In a sweeping robot one upright shaft has to turn two side brushes in opposite ways. This piece takes the motion off the shaft's upper end. Datum: the shaft's shoulder, z up.

- Shaft above the shoulder: 2 mm steel, knurled, 6.5 mm long, 160 rpm. Below it the shaft is 3 mm thick.
- An idler 15 mm away turns at the same speed the other way. Its teeth have module 0.75 and stand between z 0 and 3.
- A rubber band, 1.2 mm square, runs at z 4.8 to a pulley with a pitch radius of 9 mm, which must turn at half speed.
- The gearbox lies 0.1 mm below the shoulder.
- Jammed brushes load it with about 5.4 mN m in all, until the bands slip.
- It is pressed on by hand. Dry, dusty air.
- 200,000 a year.

Equal speeds at 15 mm and module 0.75 fix 20 teeth. Half speed from a 9 mm pulley fixes a pitch radius of 4.5 mm for the band. Both go into one moulding, so the torque to the band needs no joint. Acetal needs only a trace of grease at this load.

The teeth are 3 mm wide. Above them the band's groove lies between two flanges of 5.5 mm radius, 1 mm beyond the pitch line, which keep it from climbing out. The groove needs two slides; the rest draws along the axis.

The bore, 1.97 mm on the 2 mm end, uses all 6.5 mm of the shaft. The piece is pressed down until it meets the shoulder, which sets its height above the gearbox.

A ring 1.8 mm deep is cored out from below. It leaves a rim of 1.3 mm under the teeth, so they don't sink and run out of round. Above the ring, web and lower flange are together 2.15 mm thick.

CAD program (FreeCAD, mm):

```python
"""Belt gear."""

import FreeCAD as App
import Part
from FreeCAD import Vector
import math


def polar(centre, radius, angle):
    return Vector(centre[0] + radius * math.cos(math.radians(angle)), centre[1] + radius * math.sin(math.radians(angle)), 0)


CENTRE = (0, 0)
WALL = 1.2
PRESS_D = 1.97
LEAD_IN = 0.3
BELT_MODULE = 0.75
BELT_TEETH = 20
PRESSURE_ANGLE = 20
BACKLASH = 0.05
BELT_GEAR_Z, BELT_FACE_W, BELT_Z, PULLEY_TOP = 36.2, 3, 41, 42.7
BAND = 1.2
SMALL_PULLEY_R = 4.5


def turned(points):
    """A section in radius and z, revolved about z."""
    corners = [Vector(r, 0, z) for r, z in points]
    section = Part.Face(Part.makePolygon(corners + corners[:1]))
    return section.revolve(Vector(0, 0, 0), Vector(0, 0, 1), 360)


def flank(module, teeth):
    """Radius and half angle of an involute tooth at its root, and at three points up its flank."""
    alpha, pitch = math.radians(PRESSURE_ANGLE), module * teeth / 2
    base, root, tip = pitch * math.cos(alpha), pitch - module * 1.25, pitch + module
    involute = lambda a: math.tan(a) - a
    half = (math.pi / 2 - BACKLASH / module) / teeth + involute(alpha)
    start = max(base, root)
    return [(r, math.degrees(half - involute(math.acos(min(1, base / r))))) for r in (root, start, (start + tip) / 2, tip)]


def toothed(teeth, points):
    """A gear's outline, with a tooth on +x."""
    root, start, middle, tip = points
    at = lambda point, side, k: polar(CENTRE, point[0], 360 * k / teeth + side * point[1])
    edges = []
    for k in range(teeth):
        edges += [
            Part.LineSegment(at(root, -1, k), at(start, -1, k)).toShape(),
            Part.Arc(at(start, -1, k), at(middle, -1, k), at(tip, -1, k)).toShape(),
            Part.Arc(at(tip, -1, k), at(tip, 0, k), at(tip, 1, k)).toShape(),
            Part.Arc(at(tip, 1, k), at(middle, 1, k), at(start, 1, k)).toShape(),
            Part.LineSegment(at(start, 1, k), at(root, 1, k)).toShape(),
            Part.Arc(at(root, 1, k), at(root, 0, k + 0.5), at(root, -1, k + 1)).toShape(),
        ]
    return Part.Face(Part.Wire(edges))


def spur(module, teeth):
    return toothed(teeth, flank(module, teeth))


def groove(radius, z):
    """A pulley's groove for the band, as points of its section from below."""
    root, flange = radius - BAND / 2, radius + 1
    return [(flange, z - BAND / 2 - 0.25), (root, z - BAND / 2 - 0.05), (root, z + BAND / 2 + 0.05), (flange, z + BAND / 2 + 0.25)]


def belt_gear(hole):
    width, top = BELT_FACE_W, PULLEY_TOP - BELT_GEAR_Z
    gear = spur(BELT_MODULE, BELT_TEETH).extrude(Vector(0, 0, width))
    pulley = turned([(0, width), (SMALL_PULLEY_R + 1, width), *groove(SMALL_PULLEY_R, BELT_Z - BELT_GEAR_Z), (SMALL_PULLEY_R + 1, top), (0, top)])
    gear = gear.fuse(pulley).removeSplitter()
    pocket = Part.makeCylinder((BELT_MODULE * BELT_TEETH - 4.5) / 2, width - WALL)
    pocket = pocket.cut(Part.makeCylinder(hole / 2 + WALL, width - WALL))
    bore = turned([(0, 0), (hole / 2 + LEAD_IN, 0), (hole / 2, LEAD_IN), (hole / 2, top), (0, top)])
    return gear.cut(pocket).cut(bore)


result = belt_gear(PRESS_D)
Part.show(result)
```
